The front wheels of our cart need ballast over them. Three equal pieces are stacked on the deck, so 450 a year. Each should weigh at least 18 kg, and no more than 25 so that one fitter can lift it in.

All positions are from the kingpin's axis:
- The deck has M12 threads 80 mm ahead, 160 to each side.
- A bearing flange, 112 across, sits on the deck round the kingpin. Its housing rises through the stack.
- A spring post, 25 across, stands 20 behind and 305 to the right.
- A clip for two leads must be screwed to the top of the stack, 14 behind and 150 to the left, with M6.

Room: the cover's brackets and screws leave a half-round of 384 mm radius about a point 180 behind the kingpin. The battery tray begins 90 behind. The stack may be 65 high, since the cover steps inward above that.

Ballast wants the most steel in the room there is, at the lowest price per kilogram, so each weight is one flat piece of 19 mm S235, laser-cut. Cast iron would need a pattern and gain nothing in a flat space.

The outline follows the nose with a 380 mm radius and ends 85 mm behind the kingpin, 5 short of the battery tray. A notch 124 mm wide, open to the rear, passes the 112 mm flange. A second notch, 39 mm wide, clears the spring post and runs out through the rim, since a closed hole would leave only a narrow strip there.

About 136,000 mm² are left, which at 19.05 mm make 20.4 kg. Three are 57 mm high and weigh 61 kg.

Two 14 mm holes let M12 screws pass through the whole stack. Every plate has the M6 thread for the clip, though only the top one uses it, so there is one part to cut and stock. Powder coated.

The part in FreeCAD (millimetres):

```python
"""Nose weight.

The origin lies 620 mm behind the kingpin, level with the weight's underside; x points to the rear and y to the right.
"""

import math
import FreeCAD as App
import Part
from FreeCAD import Vector

T19 = 19.05
BAR_LARGE = 25.4
NOSE_X = -440  # centre of the round nose
WEIGHT_R = 380
WEIGHT_REAR = -535
WEIGHT_BOLTS = [(-700, -160), (-700, 160)]
KING_X = -620
CLIP_AT = (KING_X + 14, -150)
SPRING_POST = (-600, 305)


def upright_edges(shape, x):
    """The upright edges of a plate at this x."""
    return [e for e in shape.Edges
            if abs(e.CenterOfMass.x - x) < 0.01 and abs(e.CenterOfMass.z - T19 / 2) < 0.01]


def holes(shape, d, spots):
    """The shape with holes through it."""
    for x, y in spots:
        shape = shape.cut(Part.makeCylinder(d / 2, T19 + 2, Vector(x, y, -1)))
    return shape


half_width = math.sqrt(WEIGHT_R**2 - (WEIGHT_REAR - NOSE_X)**2)
left = Vector(WEIGHT_REAR, -half_width, 0)
right = Vector(WEIGHT_REAR, half_width, 0)
nose = Part.Arc(right, Vector(NOSE_X - WEIGHT_R, 0, 0), left).toShape()
rear = Part.LineSegment(left, right).toShape()
weight = Part.Face(Part.Wire([nose, rear])).extrude(Vector(0, 0, T19))

notch = Part.makeBox(WEIGHT_REAR + 10 - (KING_X - 62), 2 * 62, T19, Vector(KING_X - 62, -62, 0))
notch = notch.makeFillet(55, upright_edges(notch, KING_X - 62))
weight = weight.cut(notch)
weight = weight.makeFillet(6, upright_edges(weight, WEIGHT_REAR))

r = (BAR_LARGE + 14) / 2
slot = Part.Face(Part.Wire([
    Part.Arc(Vector(0, r, 0), Vector(-r, 0, 0), Vector(0, -r, 0)).toShape(),
    Part.LineSegment(Vector(0, -r, 0), Vector(60, -r, 0)).toShape(),
    Part.Arc(Vector(60, -r, 0), Vector(60 + r, 0, 0), Vector(60, r, 0)).toShape(),
    Part.LineSegment(Vector(60, r, 0), Vector(0, r, 0)).toShape(),
])).extrude(Vector(0, 0, T19 + 2))
slot.Placement = App.Placement(Vector(*SPRING_POST, -1), App.Rotation(Vector(0, 0, 1), 115))
weight = weight.cut(slot)

weight = holes(weight, 14, WEIGHT_BOLTS)
weight = holes(weight, 6, [CLIP_AT])

result = weight
Part.show(result)
```
